In a hand-guided surgical stand, this arm leans on a horizontal shaft and carries the upper arm above and a counterweight link below. From the lean axis, an elbow axle sits at +890 mm and a lower axle at −325 mm, both on the back. They and the lean shaft have 76 mm flanges, 42 mm pilots and six M6 screws on a 60 mm circle. The lean shaft's flange sits inside; its housing begins 74 mm ahead of the back plane. At the front a 12 mm stop pin stands at radius 58 mm, −25° from crosswise, and a 14 mm lock pin at 62 mm, 56°. Another stop pin stands on the back at −267 mm. The link's own 14 mm lock pin enters the back at −252 mm, 39 mm to one side of the middle or the other. Inside, a trim weight of 110 × 130 × 54 mm slides 14 mm each way from −158 mm; an M12 × 1 knob clamps it through the left side, seen from the front, at −205 mm. A 16 mm hose leaves the back near +520 mm. A 200 N push on the head, 1.03 m from the elbow, twists the arm with 206 N·m. Thirty a year.

Twist governs this arm. Above the lean shaft I make it a closed box, with a 6 mm face, 8 mm sides and a 5 mm back. At its narrow end the walls enclose about 107 × 60 mm, so away from its openings 206 N·m gives 206,000 / (2 × 6,400 × 5) = 3 MPa. An open channel of the same walls would be about a hundred times softer.

A hollow box with bosses inside suits a sand casting in A356, made over two cores. The outer flanks have 1.5° of draft. The arm is 66 mm deep, which leaves 8 mm to the housing, and narrows from 146 mm at the lean axis to 112 mm at the elbow.

The back opens below the box and at a 46 × 110 mm window, which supports the core and lets the hose out. The lean shaft bolts to a 16 mm pad. Rim and all three pivots are machined in one set-up, so the axes come out parallel.

CAD program (FreeCAD, mm):

```python
"""Upright arm."""

import math
import FreeCAD as App
import Part
from FreeCAD import Vector

LEAD = 0.5  # lead-in chamfer on shafts and bores
DRAFT = 1.5
PITCH = {3: 0.5, 4: 0.7, 5: 0.8, 6: 1, 8: 1.25, 10: 1.5, 12: 1.75, 16: 2}
TAP_DRILL = {3: 2.5, 4: 3.3, 5: 4.2, 6: 5, 8: 6.8, 10: 8.5, 12: 10.2, 16: 14}
CLEARANCE = {3: 3.4, 4: 4.5, 5: 5.5, 6: 6.6, 8: 9, 10: 11, 12: 13.5}
WALL = 3  # printed and formed covers
STOWED_LIFT = -56
AXLE_FLANGE_D = 76
AXLE_FLANGE_T = 14
AXLE_PILOT = 42
AXLE_PILOT_L = 10
AXLE_PCD = 60
MAIN_STOP_D = 12
MAIN_STOP_SEAT = 25
BUFFER_R = 58
LEAN_BUFFER_ANGLE = -25
UPPER = 890
LOWER = 325
ARM_T, ARM_WALL, ARM_EDGE_R = 66, 8, 12
ARM_W = 146
ARM_TOP_R = 56
ARM_SEAM = 318
ARM_LOBE_R, ARM_LOBE_T, AXLE_RECESS, LEAN_PAD_T = 50, 54, 6, 16
BACK_WALL, BACK_WALL_Y, BOX_FACE, CORE_NECK = 5, 80, 6, (26, 43)  # above the lean shaft the arm is a closed box; its core runs on into the elbow's hollow
BACK_COVER_T = 3
HARNESS_PORT = (24, 520)
HARNESS_WINDOW = (46, 110)
HATCH_Y = (450, 590)
HOSE_CLAMP_Y = 645
TRIM_SIZE = (110, 130, 54)
ROOM_END = -240
KNOB_Y = -205
KNOB_THREAD = 12
BLISTER_H = 6
BLISTER_R = 220
LOCK_D = 14
LOCK_NOSE = 41
LOCK_THREAD = 12
LOCK_HOLE = 14.5
LOCK_DEPTH = 14
LOCK_SEAT = 0.6
LEAN_LOCK_AT, LIFT_LOCK_AT = (62, 56), (83, 62)  # radius and angle on the arm
LINK_T = 50
UP = Vector(0, 0, 1)
DOWN = Vector(0, 0, -1)
LEFT = Vector(-1, 0, 0)
BACK = Vector(0, 1, 0)
SLOPE = math.tan(math.radians(DRAFT))


def polar(r, angle):
    return r * math.cos(math.radians(angle)), r * math.sin(math.radians(angle))


def spot(x, y, z, way=UP):
    """A place on a face, and the way out of the face."""
    return Vector(x, y, z), way


def circle_of(count, pcd, y, z, way=UP):
    around = [polar(pcd / 2, k * 360 / count) for k in range(count)]
    return [spot(dx, y + dy, z, way) for dx, dy in around]


def arm_half_width(y):
    return ARM_W / 2 - (ARM_W / 2 - ARM_TOP_R) * max(y, 0) / UPPER


LEAN_LOCK = polar(*LEAN_LOCK_AT)
LIFT_LOCKS = []  # the holes, in the arm's back
for lift in (0, STOWED_LIFT):
    x, y = polar(LIFT_LOCK_AT[0], LIFT_LOCK_AT[1] - lift)
    LIFT_LOCKS.append(spot(x, y - LOWER, 0, DOWN))
MAIN_STOPS = [spot(*polar(BUFFER_R, LEAN_BUFFER_ANGLE), ARM_T), spot(0, BUFFER_R - LOWER, 0, DOWN)]
BACK_COVER_SCREWS = [spot(side * (arm_half_width(y) - ARM_WALL / 2 - 0.3), y, 0, DOWN) for y in (-300, -110, -60, 80, HATCH_Y[0] + 12, HATCH_Y[1] - 12) for side in (-1, 1)]
HOSE_CLAMP_SCREW = spot(arm_half_width(HOSE_CLAMP_Y) - ARM_WALL / 2 - 0.3, HOSE_CLAMP_Y, 0, DOWN)
TRIM_KNOB = spot(-ARM_W / 2 - BLISTER_H, KNOB_Y, ARM_T / 2 - 4, LEFT)
KNOB_STUD = (ARM_W - TRIM_SIZE[0]) / 2 + BLISTER_H


def drill(shape, places, d, depth):
    return shape.cut([Part.makeCylinder(d / 2, depth, at, -way) for at, way in places])


def tap(shape, places, m, depth):
    """A blind thread, with the tap drill running on beyond it."""
    shape = drill(shape, places, m, depth)
    return drill(shape, places, TAP_DRILL[m], depth + math.ceil(2 * PITCH[m]))


def ream(shape, places, d, depth):
    shape = drill(shape, places, d, depth)
    return drill(shape, places, d - 0.2, depth + 0.5)


def seat(shape, places, d, depth):
    """A bore with its lead-in."""
    shape = drill(shape, places, d, depth)
    return shape.cut([Part.makeCone(d / 2 + LEAD, d / 2 - 0.1, LEAD + 0.1, at, -way) for at, way in places])


def thread_for(shape, places, m, length, grip):
    """Blind threads for screws of this length, which clamp grip before the thread begins."""
    return tap(shape, places, m, math.ceil(length - grip + 1.5 * PITCH[m]))


def lock_guide(shape, place, length):
    """A lock pin's guide, which ends in the drill's point, and the thread behind it."""
    at, way = place
    shape = drill(shape, [place], LOCK_D, LOCK_NOSE)
    shape = shape.cut(Part.makeCone(LOCK_D / 2, 0, LOCK_SEAT * LOCK_D / 2, at - way * LOCK_NOSE, -way))
    return drill(shape, [place], LOCK_THREAD, length)


def top_edges(shape):
    return max(shape.Faces, key=lambda f: f.CenterOfMass.z).OuterWire.Edges


def upright_outline(end, z, inset=0):
    """Round at the elbow, widening to the lean pivot, then straight down to end."""
    half, r = ARM_W / 2 - inset, ARM_TOP_R - inset
    x, y = polar(r, math.degrees(math.atan2(ARM_W / 2 - ARM_TOP_R, UPPER)))
    points = [Vector(px, py, z) for px, py in ((-x, UPPER + y), (-half, 0), (-half, inset - end), (half, inset - end), (half, 0), (x, UPPER + y))]
    arc = Part.Arc(points[-1], Vector(0, UPPER + r, z), points[0])
    return Part.Wire(Part.makePolygon(points).Edges + [arc.toShape()])


def upright_room(inset, z, start=ROOM_END):
    levels = [start + inset, *[0] * (start < 0), UPPER - 50 - inset]
    corners = [Vector(side * (arm_half_width(y) - ARM_WALL - inset), y, z) for side in (1, -1) for y in levels[::side]]
    r = 14 - inset
    trail = []  # each corner's point, or the three points of its arc
    for k, corner in enumerate(corners):
        if corner.y == 0:
            trail.append([corner])
            continue
        back = (corners[k - 1] - corner).normalize()
        on = (corners[(k + 1) % len(corners)] - corner).normalize()
        half = back.getAngle(on) / 2
        middle = (back + on).normalize()
        reach = r / math.tan(half)
        trail.append([corner + back * reach, corner + middle * (r / math.sin(half) - r), corner + on * reach])
    edges = []
    for last, here in zip(trail[-1:] + trail[:-1], trail):
        edges.append(Part.makeLine(last[-1], here[0]))
        if len(here) == 3:
            edges.append(Part.Arc(*here).toShape())
    return Part.Wire(edges)


def upright_as_cast():
    """Its outside. Z runs from the rim to the face."""
    arm = Part.makeLoft([upright_outline(ARM_SEAM, z, inset=z * SLOPE) for z in (0, ARM_T)], True, True)
    arm = arm.makeFillet(ARM_EDGE_R, [e for e in top_edges(arm) if e.CenterOfMass.y > 5 - ARM_SEAM])
    lobe = Part.makeCone(ARM_LOBE_R, ARM_LOBE_R - ARM_LOBE_T * SLOPE, ARM_LOBE_T, Vector(0, -LOWER, 0))
    # the blister under the knob
    blister = Part.makeCone(BLISTER_R, BLISTER_R - ARM_LOBE_T * SLOPE, ARM_LOBE_T, Vector(BLISTER_R - BLISTER_H - ARM_W / 2, KNOB_Y, 0))
    blister = blister.common(Part.makeBox(20, 200, ARM_T, Vector(ARM_WALL / 2 - ARM_W / 2 - 20, KNOB_Y - 100, -1)))
    return arm.fuse(lobe).fuse(blister).removeSplitter()


def upright_cores():
    """The room inside, which opens at the back below the back wall, at the harness' window and behind the elbow's axle; and the hollow behind the lower axle."""
    floor, pad, r = ARM_T - ARM_WALL, LEAN_PAD_T - ARM_WALL, AXLE_PILOT / 2 - 5
    elbow, lower = (Part.makeCone(r + depth * 1.4 * SLOPE, r, depth, Vector(0, y, 0)) for y, depth in ((UPPER, floor), (-LOWER, ARM_LOBE_T - ARM_WALL)))

    room = Part.makeLoft([upright_room(z * SLOPE, z) for z in (0, floor)], True, True)
    room = room.makeFillet(5, top_edges(room))
    room = room.cut(Part.makeBox(ARM_W, UPPER, ARM_T, Vector(-ARM_W / 2, BACK_WALL_Y, BACK_WALL - ARM_T)))
    room = room.makeFillet(4, [e for e in room.Edges if abs(e.CenterOfMass.z - BACK_WALL) < 0.01 and e.CenterOfMass.y > BACK_WALL_Y + 1])

    # where the arm is closed, its face is thinner
    box = Part.makeLoft([upright_room(z * SLOPE + 0.5, z, BACK_WALL_Y + 20) for z in (ARM_T / 2, ARM_T - BOX_FACE)], True, True)
    box = box.makeFillet(6, top_edges(box))

    width, height = HARNESS_WINDOW
    window = Part.makeBox(width, height, BACK_WALL + 1, Vector(HARNESS_PORT[0] - width / 2, HARNESS_PORT[1] - height / 2, 0))
    window = window.makeFillet(16, [e for e in window.Edges if e.BoundBox.ZLength > BACK_WALL])

    neck = Part.makeCylinder(CORE_NECK[0] / 2, 60, Vector(0, UPPER - 60, CORE_NECK[1]), BACK)
    room = room.fuse(box).fuse(window).fuse(neck).fuse(elbow).removeSplitter()

    room = room.cut(Part.makeCone(AXLE_FLANGE_D / 2 + 2, AXLE_FLANGE_D / 2 + 2 + pad, pad, Vector(0, 0, floor - pad)))
    for at, tip, height in ((polar(BUFFER_R, LEAN_BUFFER_ANGLE), 13, MAIN_STOP_SEAT + 6 - ARM_WALL), (LEAN_LOCK, 14, LINK_T - ARM_WALL)):  # bosses for the stop pin and the lock pin
        room = room.cut(Part.makeCone(tip, tip + height * SLOPE, height, Vector(*at, floor - height)))
    return [room, lower]


arm = upright_as_cast()
for core in upright_cores():
    arm = arm.cut(core)
arm = drill(arm, [spot(0, y, 0, DOWN) for y in (UPPER, -LOWER)], AXLE_FLANGE_D + 2, AXLE_RECESS)
arm = seat(arm, [spot(0, y, AXLE_RECESS, DOWN) for y in (UPPER, -LOWER)], AXLE_PILOT, AXLE_PILOT_L + 2)
arm = seat(arm, [spot(0, 0, ARM_T - LEAN_PAD_T, DOWN)], AXLE_PILOT, LEAN_PAD_T)
arm = drill(arm, circle_of(6, AXLE_PCD, 0, ARM_T - LEAN_PAD_T - 0.5, DOWN), 6, LEAN_PAD_T + 1)
for y in (-LOWER, UPPER):
    arm = thread_for(arm, circle_of(6, AXLE_PCD, y, AXLE_RECESS, DOWN), 6, 20, AXLE_FLANGE_T - 6.5)
arm = thread_for(arm, BACK_COVER_SCREWS, 4, 10, BACK_COVER_T)
arm = drill(arm, [spot(0, UPPER, ARM_T - ARM_WALL - 1, DOWN)], CLEARANCE[4], ARM_WALL + 1.5)
arm = ream(arm, MAIN_STOPS, MAIN_STOP_D, MAIN_STOP_SEAT)
arm = drill(arm, [TRIM_KNOB], KNOB_THREAD, KNOB_STUD)
arm = thread_for(arm, [HOSE_CLAMP_SCREW], 4, 10, WALL)
arm = lock_guide(arm, spot(*LEAN_LOCK, ARM_T), LINK_T)
arm = drill(arm, LIFT_LOCKS, LOCK_HOLE, LOCK_DEPTH)

result = arm.removeSplitter()
Part.show(result)
```
